Where a cart's push handle enters a hollow corner post, something has to close the post round the handle and tie the two together. The post is stainless square tube, 30 mm outside with 1.5 mm walls and 2 mm outer corner radii, cut square. The handle is a 25 mm round stainless tube on the post's axis, fed in from above as the last piece of the frame. A push of 250 N acts 227 mm above this joint. The frame is later electropolished in acid and wiped with isopropanol, and none of that may get into the post. We need 400 a year.

The joint must seal as well as hold, so the cap is the same 304 as its neighbours and is welded to both all round. It copies the post's outline, 30 mm square with 2 mm corners, so the outer seam can be dressed flush.

The hole is 25.3 mm: 0.15 mm a side lets the handle drop in after the posts are fixed, yet leaves a gap that a TIG seam closes easily. Between the hole and each flat side only 2.35 mm remains. That still covers the whole 1.5 mm post wall, so load passes from handle to wall over a very short path. The thickness of 4 mm gives both seams depth and leaves metal after grinding.

A laser cuts outline and hole from sheet in one go, and tumbling takes off the burr.

The part in OpenSCAD (millimetres):

```openscad
// Handle cap.

$fn = 96;

eps = 0.01;

tube = 30;
corner = 2;
cap_t = 4;
play = 0.15;  // a side, in welded seams
handle_d = 25;
handle_hole = handle_d + 2 * play;

module post_cap() {
    linear_extrude(cap_t)
        offset(r = corner)
            square(tube - 2 * corner, center = true);
}

difference() {
    post_cap();
    translate([0, 0, -eps])
        cylinder(d = handle_hole, h = cap_t + 2 * eps);
}
```
